- In a dry cabinet, two of these stand on a side wall, 305 apart, and carry a ladder of shelf rails.
- Datum: the wall's inner face and the rack's mid-height.
- Wall screws: M3, 90 above and 90 below the middle.
- Rails: thirteen steel wires, 3 thick, at a pitch of 12.7 and centred on the middle. They cross on the side away from the wall and are joined for good.
- A sliding shelf's edge passes 5.5 from the wall.
- Worst load: a shelf let go when far out puts about 40 N down on one front upright.
- The part is also in the ground path, so rails and screws need metal contact.
- Dry air, wiped with alcohol. 8,000 a year.

The shelf leaves 5.5 mm beside the wall. A 4 mm wire fits there with 1.5 mm to spare, and it welds well to 3 mm rails because the sections are alike. Low-carbon C10C suits resistance welding and cold pressing.

A round wire gives a screw no seat, so each end is pressed flat: 1.6 mm thick and 7.8 wide, the same area as the wire. The flats lie flush with the wire's wall side, so the upright touches the wall along its whole length. Each has a 3.6 mm hole, loose on the M3 screw to take up small errors in the welded rack, and 2.1 mm of metal remains on either side.

The outermost rails reach 77.7 mm from the middle. The flattening starts at 79.7, so every weld is on round wire. Total length is 191 mm. Chrome goes on after welding, to cover the joints as well.

CAD program (CadQuery, mm):

```python
"""Rack upright. The origin is on the wire's axis, at mid-height. Its flats lie on the wall, whose face is at x = 2."""

import cadquery as cq

M3_LOOSE = 3.6
RACK_SCREW = 90
UPRIGHT_D, UPRIGHT_L, FLAT_L = 4, 191, 11
FLAT_T, FLAT_W = 0.4 * UPRIGHT_D, 1.96 * UPRIGHT_D

r, end = UPRIGHT_D / 2, UPRIGHT_L / 2
neck_l = 1.2 * UPRIGHT_D
rod_l = end - FLAT_L - neck_l

rod = cq.Workplane("XY").circle(r).extrude(rod_l)
neck = (
    cq.Workplane("XY", origin=(0, 0, rod_l))
    .circle(r)
    .workplane(offset=neck_l)
    .center(r - FLAT_T / 2, 0)
    .rect(FLAT_T, FLAT_W)
    .loft()
)
flat = (
    cq.Workplane("XY", origin=(r - FLAT_T / 2, 0, end - FLAT_L))
    .rect(FLAT_T, FLAT_W)
    .extrude(FLAT_L)
)
screw = (
    cq.Workplane("YZ")
    .center(0, RACK_SCREW)
    .circle(M3_LOOSE / 2)
    .extrude(UPRIGHT_D, both=True)
)

result = rod.union(neck).union(flat).cut(screw).mirror("XY", union=True)
```
